- 120 a year, for the front end of a rubber track on a field machine.
- Job: turns the track round and takes its tension.
- Datum: the wheel's middle plane and axis. The axis is 160 mm above the ground, and the track below it is 30 mm thick.
- Track: two rows of guide teeth, 26 mm high, with a 26 mm gap between the rows.
- Bearings: two of 25 × 52 × 15 mm on a fixed axle. Their inner faces are 17 mm either side of the middle. A 32 × 52 × 7 mm lip seal goes outside each.
- Fork arms: inner faces 45 mm either side of the middle.
- Load: 10 kN of track pull, with 4.3 kN upward on a bump.
- Speed about 38 rpm, in mud and water.

Axis height less track thickness gives a radius of 130 mm, so the tread is 260 mm across. A plain disc 20 mm thick runs between the guides with 3 mm to spare on each side.

The hub must hold bearings and seals, so it is 82 mm long, which leaves 4 mm to each fork arm. At 80 mm across it keeps about 12 mm of iron outside the circlip grooves.

Disc and hub differ too much in width to turn economically from solid. A ductile iron sand casting gives the shape, with 2 degrees of draft and 8 mm fillets where the disc meets the hub.

The bore runs straight through at 51.98 mm, a light press for the outer rings. Two grooves take circlips that set the bearings' places. With no shoulder in the way, the bore, both grooves and the tread are turned in one chucking and run true to each other.

The part in OpenSCAD (millimetres):

```openscad
/* Idler. */

$fn = 360;
eps = 0.01;

IDLER_D = 260;
DRAFT = 2;
B6205 = [25, 52, 15];
SEAL_LEAD = 1.2;  // lead-in for a lip seal, half as deep as it is long
SEAT_PRESS = 0.02;
IDLER_T = 20;
IDLER_HUB_D = 80;
IDLER_HUB_L = 82;
IDLER_SEAT_U = 17;
CLIP_GROOVE_D = 55;  // DIN 472 for a 52 bore
CLIP_GROOVE_W = 2.15;
CLIP_T = 2;
CLIP_U = IDLER_SEAT_U - CLIP_T - 0.1;  // each bearing is pressed in from its own side, up to a circlip

IDLER_BORE = B6205[1] - SEAT_PRESS;
HUB_FILLET = 8;
RIM_CHAMFER = 2;

half = IDLER_HUB_L / 2;

// A closed (radius, z) section from its upper outline, with its inner side at x.
function both_ends(side, x = 0) = concat(
    [[x, side[0][1]]],
    side,
    [for (i = [len(side) - 1 : -1 : 0]) [side[i][0], -side[i][1]]],
    [[x, -side[0][1]]]
);

module idler_casting() {
    // rounds only the inner corners, between hub and web
    offset(r = -HUB_FILLET) offset(delta = HUB_FILLET)
        polygon(both_ends([
            [IDLER_HUB_D / 2 - (half - IDLER_T / 2) * tan(DRAFT), half],
            [IDLER_HUB_D / 2, IDLER_T / 2],
            [IDLER_D / 2 - RIM_CHAMFER, IDLER_T / 2],
            [IDLER_D / 2, IDLER_T / 2 - RIM_CHAMFER]
        ]));
}

module idler_bore() {
    polygon(both_ends([
        [(IDLER_BORE + SEAL_LEAD) / 2, half + eps],
        [(IDLER_BORE + SEAL_LEAD) / 2, half],
        [IDLER_BORE / 2, half - SEAL_LEAD],
        [IDLER_BORE / 2, CLIP_U + CLIP_GROOVE_W],
        [CLIP_GROOVE_D / 2, CLIP_U + CLIP_GROOVE_W],
        [CLIP_GROOVE_D / 2, CLIP_U],
        [IDLER_BORE / 2, CLIP_U]
    ], x = -1));
}

rotate_extrude()
    difference() {
        idler_casting();
        idler_bore();
    }
```
